Mains and control gear stand in a cabinet behind and below a hot-water bath, and need a housing that drips can't enter from above or in front. The cabinet's rear panel closes it, on a 3 mm foam strip squeezed to 2 mm; separate walls close its two ends. Measure from the housing's middle, the cabinet floor and the rear panel's inner face. A 10 kg mounting plate, 480 x 440 mm, hangs on four M5 spacers at 229 mm to either side, 28 and 446 mm up. Plate, spacers and gear take 117 mm of depth. A 72 mm inlet reaches in from the panel 527 mm up. Floor screws, M5, stand 200 mm to either side, 66 and 112 mm ahead of the panel. A frame tube crosses 592 mm up. Room is 550 mm wide and 200 mm deep. 20 a year.

Water comes from above and in front, so I want no seam there. Roof, front wall and floor are one 2 mm sheet of DC01 with two bends, 510 mm long. The end walls are welded in and the whole is powder-coated.

The height is 586 mm. That clears the top of the inlet, at 563 mm, and leaves 6 mm under the frame tube. The depth is 140 mm, so the open edge stands 2 mm from the rear panel, just the squeezed strip. With 117 mm taken by plate and gear, about 20 mm stays free for wires.

The plate's spacers screw into four self-clinching nuts in 6.4 mm holes, so nobody has to hold a nut in front of the box. Four 5.5 mm holes in the floor take the screws that hold the box down. They are reached from the open rear.

CAD program (CadQuery, mm):

```python
"""Splash box. Roof, front wall and floor; the ends are welded in all round, and the rear panel closes it.

The origin is the middle of the front wall's outer face, 293 above the cabinet floor and 142 ahead of the rear panel; y points up, z to the rear panel.
"""

import cadquery as cq

SIDES = (-1, 1)
CLEAR = {3: 3.4, 4: 4.5, 5: 5.5, 6: 6.6, 8: 9}  # ISO 273 medium
CLINCH_HOLE = 6.4
TUBE = 50
FRAME_Z = 118
FLOOR_Z = FRAME_Z + TUBE
HATCH_Z = 405
PLATE_T = 2
BOX_W = 510
BOX_H = 586
BOX_D = 140
BOX_Z = FLOOR_Z + BOX_H / 2
BOX_FOOT_HOLES = [(sx * 200, z) for sx in SIDES for z in (30, 76)]
BACKPLATE_HOLES = [(sx * 229, sy * 209) for sx in SIDES for sy in SIDES]

BOX_NUTS = [(x, y + HATCH_Z - BOX_Z) for x, y in BACKPLATE_HOLES]

# Square bends of inside radius PLATE_T
inside = (
    cq.Workplane("XY", origin=(0, 0, PLATE_T))
    .box(BOX_W, BOX_H - 2 * PLATE_T, BOX_D - PLATE_T, centered=(True, True, False))
    .edges("|X and <Z")
    .fillet(PLATE_T)
)
box = (
    cq.Workplane("XY")
    .box(BOX_W, BOX_H, BOX_D, centered=(True, True, False))
    .edges("|X and <Z")
    .fillet(2 * PLATE_T)
    .cut(inside)
)

nut_holes = cq.Workplane("XY").pushPoints(BOX_NUTS).circle(CLINCH_HOLE / 2).extrude(PLATE_T)
foot_holes = (
    cq.Workplane("XZ", origin=(0, -BOX_H / 2, 0))
    .pushPoints(BOX_FOOT_HOLES)
    .circle(CLEAR[5] / 2)
    .extrude(-PLATE_T)
)

result = box.cut(nut_holes).cut(foot_holes)
```
